- Carries a servo drive, a safety relay and a controller board above the motor in a robot's side pod, and helps to cool the drive.
- Datum: x outward from the robot's middle, y rearward, z up from the ground.
- End walls: inner faces at y = ±203, which may be up to 0.5 mm off after welding. M5 screws come through them from outside at (x, z) = (184, 337) and (215, 300).
- Drive: four M4, 94 × 110, about (175, −120). Relay: two M4 at (143, −52) and (143, 2). Board: four M3, 70 × 120, about (175, 115), raised 5 mm. All stand on a surface at z = 273.
- Below: the brake's lever reaches z = 266.
- Motor cables rise at x = 214, y = −18 to 7; a brake cable at x = 165, y = 18; a resistor lead at (142, −195).
- Pivot screw heads stand on the end walls at (117, 269), 17.5 mm across.
- Room: x = 118 to 230, where the tips of the pod cover's screws end.
- Driving shocks; 150 a year.

The tray is one piece of 3 mm 5052 aluminium, cut by laser and bent up at both ends. Aluminium spreads the drive's heat, and 5052 bends without cracking at a 4 mm inside radius.

The shelf's underside lies at z = 270, 4 mm above the brake lever. The end tabs rise to 350, so their two screws sit diagonally, 48 mm apart, and hold the tray against tilting. The tabs stand at y = ±201.5. That leaves 1.5 mm at each end for a shim, which takes up the welded pod's error.

Holes for pressed-in nuts and standoffs give every unit a fixed thread, as nobody can hold a nut underneath. A pressed-in M4 nut needs 6.9 mm from its centre to the shelf's edge, or the edge bulges and the nut holds less. The drive's two outer nuts sit at x = 222, so the tray's outer edge lies at x = 229, 7 mm from them; at 228 it would be 0.9 mm too close. That leaves 1 mm to the tips of the pod cover's screws. Two slots with rounded corners pass the motor's cables and the brake cable. Inward of x = 170 the shelf stops 16 mm short at both ends, which clears the pivot screws and lets the resistor's lead up.

The model, in FreeCAD:

```python
"""Control tray."""

import FreeCAD as App
import Part
from FreeCAD import Vector

SKIN = 1.5
PLATE = 4
CLINCH = {4: (5.4, 7.9), 5: (6.4, 8.7), 6: (8.7, 11)}  # shank and body of self-clinching nuts
HULL_X = 100
POD_Y = 207
POD_IN_Y = POD_Y - PLATE
PAD_T = 8
GEARBOX_X = HULL_X + PAD_T
MOTOR_OFFSET = 57
MOTOR_X = GEARBOX_X + MOTOR_OFFSET
TRAY_X, TRAY_TAB_X, TRAY_Z, TRAY_T, TRAY_TOP, TRAY_SCREWS = (120, 229), 170, 270, 3, 350, ((184, 337), (215, 300))  # the outer edge lies 7 from the drive's nuts, which need 6.9
TRAY_Y = POD_IN_Y - SKIN
TRAY_SLOTS = (((200, 222), (-42, 30)), ((MOTOR_X - 6, MOTOR_X + 6), (4, 30)))  # ways for the motor's cables and for the brake's release
DRIVE_AT = (175, -120)
DRIVE_HOLES = (94, 110)
BOARD_AT = (175, 115)
BOARD_HOLES = (70, 120)
RELAY_AT = (143, -25)
SWITCHGEAR_HOLES = 54
Y = Vector(0, 1, 0)


def window(u, v, radius):
    """A rounded rectangle from u[0] to u[1] and v[0] to v[1], as deep as the shelf."""
    box = Part.makeBox(u[1] - u[0], v[1] - v[0], TRAY_T, Vector(u[0], v[0], TRAY_Z))
    return box.makeFillet(radius, [e for e in box.Edges if abs(e.CenterOfMass.z - TRAY_Z - TRAY_T / 2) < 1e-3])


def circles(d, spots):
    """Round holes through the shelf."""
    return [Part.makeCylinder(d / 2, TRAY_T, Vector(u, v, TRAY_Z)) for u, v in spots]


def square(at, w, h=None):
    """Four spots of a bolt pattern."""
    return [(at[0] + u * w / 2, at[1] + v * (h or w) / 2) for u in (-1, 1) for v in (-1, 1)]


def pierce(d, spots, along, depth=12):
    """Round holes through the sheet at spots."""
    return [Part.makeCylinder(d / 2, depth, p - along * (depth / 2), along) for p in spots]


def trough(y, z, radius):
    """A block between the tabs' ends, from -y to y and from z to the tray's top, with its lower long edges rounded."""
    box = Part.makeBox(TRAY_X[1] - TRAY_TAB_X, 2 * y, TRAY_TOP - z, Vector(TRAY_TAB_X, -y, z))
    return box.makeFillet(radius, [e for e in box.Edges
                                   if abs(e.CenterOfMass.z - z) < 1e-3 and abs(abs(e.CenterOfMass.y) - y) < 1e-3])


DRIVE_SCREWS = square(DRIVE_AT, *DRIVE_HOLES)
RELAY_SCREWS = [(RELAY_AT[0], RELAY_AT[1] + side * SWITCHGEAR_HOLES / 2) for side in (-1, 1)]
BOARD_POSTS, POST_D = square(BOARD_AT, *BOARD_HOLES), 4.2
nuts = DRIVE_SCREWS + RELAY_SCREWS
posts = BOARD_POSTS

(inner, outer), y = TRAY_X, TRAY_Y
bend = 4  # inside radius
shelf = Part.makeBox(TRAY_TAB_X - inner, 2 * (y - 16), TRAY_T, Vector(inner, 16 - y, TRAY_Z))
channel = trough(y, TRAY_Z, bend + TRAY_T).cut(trough(y - TRAY_T, TRAY_Z + TRAY_T, bend))
sheet = channel.fuse(shelf).removeSplitter()

holes = pierce(CLINCH[5][0], [Vector(x, v, z) for x, z in TRAY_SCREWS for v in (-y, y)], Y)
holes += [window(*spans, 5) for spans in TRAY_SLOTS]
holes += circles(CLINCH[4][0], nuts)
holes += circles(POST_D, posts)

result = sheet.cut(holes).removeSplitter()
Part.show(result)
```
